A lifting cabinet has a thin ABS skirt that hangs inside its moving seam and keeps fingers out. The skirt's lower edge is free and too soft. Design the part that stiffens it.
- A finger's 20 N anywhere on the edge may move it by less than 1 mm.
- Skirt at its lower edge, outside, from the cabinet's middle: front bowed at 690 mm radius to y = -254; flanks straight from x = ±258 at the front to ±240 at y = 236; rear bowed out a further 52 mm; corners 45 mm.
- Its wall is 3 mm and closes inward by 1° going up.
- Nothing may stand outside the skirt, which passes the lower cabinet closely.
- Four M5 screws with 9.5 mm heads hold the skirt's top, at (±238, -120) and (±227, 160). They are driven from below after this part is fitted.
- 150 a year.

A flat ring laid on its side puts its width where the finger pushes. I rout it from 6 mm ABS, 28 mm wide, since a laser melts ABS and drives hydrogen cyanide out of it. I bond it inside the edge; ABS on ABS bonds well and needs no screws through the outer face.

The longest side is the front, about 482 mm along the ring's middle line. The skirt's walls hold its corners in place, but they turn with the flanks, which supply about two thirds of a clamped end's moment. That halves the divisor from 192 to 96: it gives 20 x 482³ / (96 x 2,300 x 10,976) = 0.9 mm, and the flanks give less. The margin is small, but the skirt's own wall, which I left out, adds to it.

The skirt narrows by 0.1 mm over the ring's thickness. The ring has a straight routed edge, so I size it to the narrower level with 0.5 mm of play, to slide in from below. A formed skirt half a metre wide can scatter by about 0.5 mm a side, and with a close fit of 0.05 mm a tight one wouldn't take the ring. With the ring centred, the gap runs from nothing in the tightest skirt to about 1.1 mm a side in the widest, so I bond it with a gap-filling methacrylate adhesive.

The four screws lie over the ring. A 12 mm hole under each lets head and driver through and leaves more than 6 mm of ring on either side.

CAD program (build123d, mm):

```python
"""Skirt hoop. Bonded inside the skirt's lower edge, which then gives under 1 mm to a finger's 20 N."""

import math
from build123d import *

SIDES = (-1, 1)  # left, right
SKIRT_WALL = 3
SKIRT_ROW = (0, 258, 240, -254, 690, 45, 236)
SKIRT_BOW, SKIRT_DRAFT = 52, 1
SKIRT_SCREWS = [(s * x, y) for s in SIDES for x, y in ((238, -120), (227, 160))]
HOOP_W, HOOP_T, HOOP_PLAY, HOOP_HOLE = 28, 6, 0.5, 12  # stiffens the skirt's free edge; the play takes the formed skirt's scatter, and methacrylate adhesive fills it; the skirt's screws and their driver pass its holes


def tan(degrees):
    return math.tan(math.radians(degrees))


def bow_of(radius, half_width):
    return radius - math.sqrt(radius**2 - half_width**2)


def plan(row, inset=0.0, rear_bow=0, rear_r=16):
    """A level section of the cabinet: bowed front, straight flanks."""
    z, hw, rear_hw, front, radius, corner, rear = row
    side = front + bow_of(radius, hw)
    with BuildSketch(Plane.XY.offset(z)) as section:
        with BuildLine():
            ThreePointArc((-hw, side), (0, front), (hw, side))
            Line((hw, side), (rear_hw, rear))
            if rear_bow:
                ThreePointArc((rear_hw, rear), (0, rear + rear_bow), (-rear_hw, rear))
            else:
                Line((rear_hw, rear), (-rear_hw, rear))
            Line((-rear_hw, rear), (-hw, side))
        make_face()
        fillet(section.vertices().sort_by(Axis.Y)[:2], corner)
        fillet(section.vertices().filter_by(lambda v: abs(v.Y - rear) < 1e-3), rear_r)
        if inset:
            offset(amount=-inset)
    return section.sketch.face()


inset = SKIRT_WALL + HOOP_T * tan(SKIRT_DRAFT) + HOOP_PLAY
with BuildPart() as hoop:
    with BuildSketch():
        add(plan(SKIRT_ROW, inset, SKIRT_BOW, SKIRT_ROW[5]))
        add(plan(SKIRT_ROW, inset + HOOP_W, SKIRT_BOW, SKIRT_ROW[5]), mode=Mode.SUBTRACT)
        with Locations(*SKIRT_SCREWS):
            Circle(HOOP_HOLE / 2, mode=Mode.SUBTRACT)
    extrude(amount=HOOP_T)

result = hoop.part
```
